- Catches what drips from a 96-well filter plate and leads it to a drain opening behind; it should not hold liquid.
- Datum: the middle of the seat it rests on, x towards the user. The seat is a nest of 128.36 x 86.08 mm, 3 mm deep, with a gap 32 mm wide in its rear rim.
- Wells above: x ±49.5 mm, y ±31.5 mm.
- Drain opening: x -118 to -83.5 mm, y ±35 mm, in a floor 5 mm below the seat.
- The rack that carries the filter plate comes down over it: ceiling at 38 mm, side walls at y ±46.5 mm. At x -93 to -70 mm the rack leaves only an arch, 28 mm wide and 22 mm high.
- Methanol, acetonitrile, ethyl acetate, dilute acids.
- The user lifts it out to clean it. 300 a year.

The way out is the hard part: liquid must pass under a low arch and still fall freely into the drain. A spout 16 mm wide and 20 mm high goes through with 2 mm above it. Its outlet is at x -90 mm, a 7 mm bore that lies wholly over the opening, in a spigot that hangs 4 mm down, so drops don't creep back underneath. The spigot is 10 mm in diameter and reaches x -85 mm, so it clears the opening's edge by 1.5 mm. One of 12 mm round an outlet at x -88 mm would reach x -82 mm: its front would stand 1.5 mm over the floor with a gap of only 1 mm, which a hanging drop bridges. The spout ends at x -96 mm and the gutter at x -93 mm, which keeps a wall between them; the bore cuts 0.5 mm into its foot and leaves 2.5 mm there.

The body has the footprint of a plate, 127.76 x 85.48 mm, so the nest locates it. At 37 mm high it stays 1 mm under the rack. The floor falls 3 degrees to the rear all the way from the front, and the rear wall of the basin narrows into a 10 mm gutter. Along that wall this fall alone gives only 0.2 mm in 35 mm, or 0.3 degrees, and liquid would stand there. So the basin's floor also falls 2 degrees towards the middle, on each side of a strip 14 mm wide that leads into the gutter. That makes 1.3 mm in 33 mm along the wall, or 2.3 degrees. Upright inner corners are round, which suits the cutter and the cloth; the edge round the floor is sharp and takes a brush.

Polypropylene withstands these liquids in short contact and is light to lift. At 300 a year it is milled from block: the fall to the rear is cut by tilting the part, the fall towards the middle in the same clamping, in passes from front to rear 1 mm apart, which leave steps of 0.035 mm, and no mould has to be paid for.

The model, in CadQuery:

```python
"""Waste trough."""

import cadquery as cq

PLATE_L = 127.76
PLATE_W = 85.48
PLATE_R = 3.2
TROUGH_H, WASTE_WALL, FALL, BASIN_R = 37, 3, 3, 8.5
SPOUT_X, SPOUT_W, SPOUT_H, SPIGOT_D, SPIGOT_BORE, SPIGOT_H = -88, 16, 20, 10, 7, 4
OUTLET_X = -90  # behind SPOUT_X, from which the ends of spout and gutter are measured
SIDE_FALL, SIDE_FALL_Y = 2, 7  # the basin's floor also falls towards the middle, down to this far from it


def mirrored(*corners):
    """A closed outline from the corners of its far half."""
    return cq.Workplane("XY").polyline([*corners, *[(x, -y) for x, y in corners[::-1]]]).close()


TROUGH_SLOPE = cq.Location(cq.Vector(SPOUT_X, 0, WASTE_WALL), cq.Vector(0, 1, 0), -FALL)


def trough_spout():
    wall, half = -PLATE_L / 2, SPOUT_W / 2
    return (
        mirrored((0, PLATE_W / 4), (wall, PLATE_W / 4), (wall, half), (SPOUT_X - half, half))
        .extrude(SPOUT_H)
        .edges(cq.selectors.BoxSelector((wall - 1, -half - 1, 0), (wall + 1, half + 1, SPOUT_H)))
        .fillet(BASIN_R)
        .edges("|Z and <X")
        .fillet(half - 0.5)
    )


def trough_basin():
    """On the sloping floor, from SPOUT_X: a gutter, and a basin whose rear wall leads to it."""
    gutter, half = SPOUT_W / 2 - WASTE_WALL, PLATE_W / 2 - WASTE_WALL
    rear, front = -PLATE_L / 2 - SPOUT_X + WASTE_WALL + 2, PLATE_L / 2 - SPOUT_X - WASTE_WALL
    basin = (
        mirrored((front, half), (rear + 4, half), (rear, gutter), (-gutter, gutter))
        .extrude(TROUGH_H)
        .edges(cq.selectors.BoxSelector((rear - 1, -gutter - 1, 0), (rear + 1, gutter + 1, TROUGH_H)))
        .fillet(2)
        .edges("|Z and (>Y or <Y)")
        .fillet(BASIN_R)
        .edges("|Z and <X")
        .fillet(gutter - 0.5)
    )
    return cq.Workplane(obj=basin.val().moved(TROUGH_SLOPE))


def basin_sides():
    """Raises the basin's floor on both sides of the gutter's line; the slabs end inside the walls."""
    width = PLATE_W / 2 - SIDE_FALL_Y
    sides = (
        cq.Workplane("XY")
        .box(PLATE_L - WASTE_WALL, width, WASTE_WALL, centered=(True, False, False))
        .translate((0, -WASTE_WALL / 2, -WASTE_WALL))
        .rotate((0, 0, 0), (1, 0, 0), SIDE_FALL)
        .translate((-SPOUT_X, SIDE_FALL_Y, 0))
        .mirror("XZ", union=True)
    )
    return cq.Workplane(obj=sides.val().moved(TROUGH_SLOPE))


trough = (
    cq.Workplane("XY")
    .box(PLATE_L, PLATE_W, TROUGH_H, centered=(True, True, False))
    .edges("|Z")
    .fillet(PLATE_R)
    .union(trough_spout())
    .cut(trough_basin())
    .union(basin_sides())
)

outlet = cq.Workplane("XY", origin=(OUTLET_X, 0, -SPIGOT_H))
trough = trough.union(outlet.circle(SPIGOT_D / 2).extrude(SPIGOT_H))
# 1 above the floor; its front clears the edge of the drain opening by 1.5
trough = trough.cut(outlet.circle(SPIGOT_BORE / 2).extrude(SPOUT_H))

result = trough
```
